When an operator drives our actuator fully in, its steel ball nut must land on something soft. Design that stop.

It lies in a round seat of 26 mm, on the flat face of a steel ring; take that face as z = 0. The nut's end face, 21.2 mm across after its chamfer, arrives at z = 4 and presses with up to 1,345 N while the motor stalls. From the ring's face a steel collar, 12.6 mm across, stands up to z = 3 round the turning screw; the stop must not grip it. The seat is open toward the nut, and the stop must not follow the nut out when it leaves. It meets lithium grease. 800 a year.

A plain ring does it, as long as it is tough enough. Once it is pressed in, the nut touches it between 13.2 and 21.2 mm, which is 216 mm², so a stall presses it with 1,345 / 216 = 6.2 N/mm². Soft rubber would flatten at that. Polyurethane of 95 Shore A should give by about 15%, to be tested. If it gives more, the collar stops the nut after 1 mm, at 25%.

The ring is 4 mm thick, which puts its face where the nut arrives. It is 26.4 mm across for a 26 mm seat, so it holds by its own press fit and needs no glue. Pressing it in shrinks the 14 mm bore to 13.2 mm at the least, still clear of the 12.6 mm collar.

At 800 a year I have it turned from polyurethane bar. A mould would cost more than it saves on so plain a shape.

The part in CadQuery (millimetres):

```python
"""Rear bumper."""

import cadquery as cq

BUMPER_D = 26
BUMPER_PRESS = 0.4
BUMPER_T = 4
REAR_BUMPER_BORE = 14


d = BUMPER_D + BUMPER_PRESS
bore = REAR_BUMPER_BORE
h = BUMPER_T

result = cq.Workplane("XY").circle(d / 2).circle(bore / 2).extrude(h)
```
